- Job: screws onto a router spindle, pushes a slotted collet into its socket, and pulls it out again.
- Spindle: M14 x 0.75 right hand, threaded for 10 mm.
- Collet, measured back from its 11.5 mm rim: a 30 degree a side cone ahead; a land of 0 to 0.4 mm (nose 2.5 mm overall); a groove 2 mm wide, 9.5 mm across at the root.
- The spindle's face starts 3.8 mm behind the rim, plus the land. The nut advances 2.2 mm as the collet closes 0.5 mm on diameter.
- The collet goes in by hand and stays captive.
- Shanks to 7 mm pass through the front.
- Turned by a 17 mm open spanner, 20 N m; thrust 9 kN; release pull 300 N.
- 18,000 rpm, balance G6.3; seat true to thread within 0.02 mm.
- Room: 21 mm across, 14 mm long.
- Dust, damp, light oil.
- 50,000 a year.

The collet closes only 0.5 mm, so a concentric lip that it could pass straight through would catch 0.25 mm a side at most. An 11.3 mm bore set 0.7 mm off centre leaves a crescent that reaches up to 0.8 mm under the open rim, yet lets the collet snap by.

The lip is 0.7 mm thick and starts 0.63 mm behind the rim. That leaves the spindle at least 2.3 mm of travel, and the lip carries no clamping thrust.

The crescent unbalances the nut, so two dimples lighten its heavy side, leaving at least 1.65 mm of wall over the thread. They balance only the nut as drawn: G6.3 at 18,000 rpm lets its centre of mass stray 0.0033 mm, and a body turned 0.01 mm off the thread's axis moves it about 0.02 mm, six times that, because the bore, half the body's volume, stays on the axis. So each finished nut is measured and trimmed to G6.3.

The nut is turned from 42CrMo4 bar, because a pressing die could not form the groove between lip and seat. It is hardened to about 52 HRC for the thrust and the thin lip, then blackened. Thread and seat are ground in one chucking to stay true. Six flats, 16.9 mm apart, give a grip every 60 degrees.

The part in OpenSCAD (millimetres):

```openscad
// Nut. It stands on its rear face, z = 0; the open collet's rim seats at z = 9.33.

$fn = 96;

BODY_D = 19;
LENGTH = 12;
FACE_D = 14.5;
CONE_ANGLE = 35;  // to the front face
FACE_BLEND = 0.6;
REAR_CHAMFER = 0.3;
FLATS = 6;
ACROSS_FLATS = 16.9;  // for a 17 mm spanner, ISO 272: 16.73 to 17
FLAT_Z = 5.3;  // where the flats end and their ledges begin
LEDGE_ANGLE = 30;
THREAD_D = 14;
THREAD_LENGTH = 5;
ENTRY_D = 14.4;  // 45 degree entry chamfer
RELIEF_D = 14.5;  // takes the end of the spindle nose
RELIEF_ANGLE = 30;  // ramp from the thread, to the axis
RELIEF_RADIUS = 0.6;  // under the lip, clear of the spindle nose
OPENING_D = 9;
OPENING_CHAMFER = 0.2;
OPENING_LAND = 0.5;
SEAT_ANGLE = 30;  // to the axis
GROOVE_D = 12.8;  // clears the collet's 11.5 rim
GROOVE_WIDTH = 1;
GROOVE_RADIUS = 0.4;  // behind the seat, in the path of the clamping force
LIP_Z = 8;
LIP_THICKNESS = 0.7;  // leaves the collet 0.2 to 0.6 of end play
LIP_ROOT_RADIUS = 0.2;
LIP_BORE_D = 11.3;  // the collet's 11.5 rim snaps through it
LEAD_IN = 0.4;  // length of the chamfer at the rear of that bore
LEAD_IN_ANGLE = 35;  // to the axis
LIP_OFFSET = 0.7;  // the wide side stays 0.2 off the collet's groove root
LIP_ANGLE = 112;  // way of the offset, so that the dimples balance it
DIMPLES = [[-75, 3, 4.4, 0.85], [-45, 2.4, 3, 0.6]];  // angle, z, diameter, depth
DRILL_POINT = 140;  // carbide drill
CONE_Z = LENGTH - (BODY_D - FACE_D) / 2 * tan(CONE_ANGLE);
RELIEF_Z = THREAD_LENGTH + (RELIEF_D - THREAD_D) / 2 / tan(RELIEF_ANGLE);
GROOVE_Z = LIP_Z + LIP_THICKNESS;
SEAT_Z = GROOVE_Z + GROOVE_WIDTH;
LAND_Z = LENGTH - OPENING_LAND;
SEAT_D = OPENING_D + 2 * (LAND_Z - SEAT_Z) * tan(SEAT_ANGLE);
LEAD_IN_D = LIP_BORE_D + 2 * LEAD_IN * tan(LEAD_IN_ANGLE);
LIP_CENTRE = [LIP_OFFSET * cos(LIP_ANGLE), LIP_OFFSET * sin(LIP_ANGLE)];
eps = 0.01;

// Arc of radius r that rounds the corner p, on the way from a to b
function fillet(a, p, b, r, steps = 12) =
    let (
        u = (a - p) / norm(a - p),
        v = (b - p) / norm(b - p),
        half = acos(u * v) / 2,
        centre = p + (u + v) / norm(u + v) * r / sin(half),
        from = p + u * r / tan(half) - centre,
        to = p + v * r / tan(half) - centre,
        start = atan2(from[1], from[0]),
        sweep = (atan2(to[1], to[0]) - start + 540) % 360 - 180
    )
    [for (i = [0 : steps])
        let (t = start + sweep * i / steps)
        centre + r * [cos(t), sin(t)]];

// Body, with the front cone
module body() {
    rotate_extrude()
        polygon(concat(
            [
                [0, 0],
                [BODY_D / 2 - REAR_CHAMFER, 0],
                [BODY_D / 2, REAR_CHAMFER],
                [BODY_D / 2, CONE_Z]
            ],
            fillet([BODY_D / 2, CONE_Z], [FACE_D / 2, LENGTH], [0, LENGTH], FACE_BLEND),
            [[0, LENGTH]]
        ));
}

// Thread and its relief, behind the lip
module bore() {
    rotate_extrude()
        polygon(concat(
            [
                [0, -eps],
                [ENTRY_D / 2, -eps],
                [ENTRY_D / 2, 0],
                [THREAD_D / 2, (ENTRY_D - THREAD_D) / 2],
                [THREAD_D / 2, THREAD_LENGTH],
                [RELIEF_D / 2, RELIEF_Z]
            ],
            fillet([RELIEF_D / 2, RELIEF_Z], [RELIEF_D / 2, LIP_Z], [0, LIP_Z], RELIEF_RADIUS),
            [[0, LIP_Z]]
        ));
}

// Groove, seat and opening, ahead of the lip
module seat() {
    root = [GROOVE_D / 2, GROOVE_Z];
    corner = [GROOVE_D / 2, SEAT_Z];
    rotate_extrude()
        polygon(concat(
            [[0, GROOVE_Z]],
            fillet([0, GROOVE_Z], root, corner, LIP_ROOT_RADIUS),
            fillet(root, corner, [SEAT_D / 2, SEAT_Z], GROOVE_RADIUS),
            [
                [SEAT_D / 2, SEAT_Z],
                [OPENING_D / 2, LAND_Z],
                [OPENING_D / 2, LENGTH - OPENING_CHAMFER],
                [OPENING_D / 2 + OPENING_CHAMFER, LENGTH],
                [OPENING_D / 2 + OPENING_CHAMFER, LENGTH + eps],
                [0, LENGTH + eps]
            ]
        ));
}

// The off-centre bore, with its lead-in, leaves the lip as a crescent
module lip_bore() {
    translate([LIP_CENTRE[0], LIP_CENTRE[1], LIP_Z])
        rotate_extrude()
            polygon([
                [0, -eps],
                [LEAD_IN_D / 2, -eps],
                [LEAD_IN_D / 2, 0],
                [LIP_BORE_D / 2, LEAD_IN],
                [LIP_BORE_D / 2, LIP_THICKNESS + LIP_ROOT_RADIUS],
                [0, LIP_THICKNESS + LIP_ROOT_RADIUS]
            ]);
}

// Spanner flats, each running out in a sloping ledge
module flats() {
    cut = BODY_D - ACROSS_FLATS;
    for (i = [0 : FLATS - 1])
        rotate(i * 360 / FLATS)
            translate([ACROSS_FLATS / 2, 0, 0])
                rotate([90, 0, 0])
                    linear_extrude(BODY_D, center = true)
                        polygon([
                            [0, FLAT_Z],
                            [cut, FLAT_Z - cut * tan(LEDGE_ANGLE)],
                            [cut, LENGTH],
                            [0, LENGTH]
                        ]);
}

// Balancing dimple
module dimple(angle, z, d, depth) {
    point = d / 2 / tan(DRILL_POINT / 2);
    rotate(angle)
        translate([BODY_D / 2 - depth, 0, z])
            rotate([0, 90, 0])
                rotate_extrude()
                    polygon([[0, 0], [d / 2, point], [d / 2, d], [0, d]]);
}

difference() {
    body();
    bore();
    seat();
    lip_bore();
    flats();
    for (p = DIMPLES)
        dimple(p[0], p[1], p[2], p[3]);
}
```
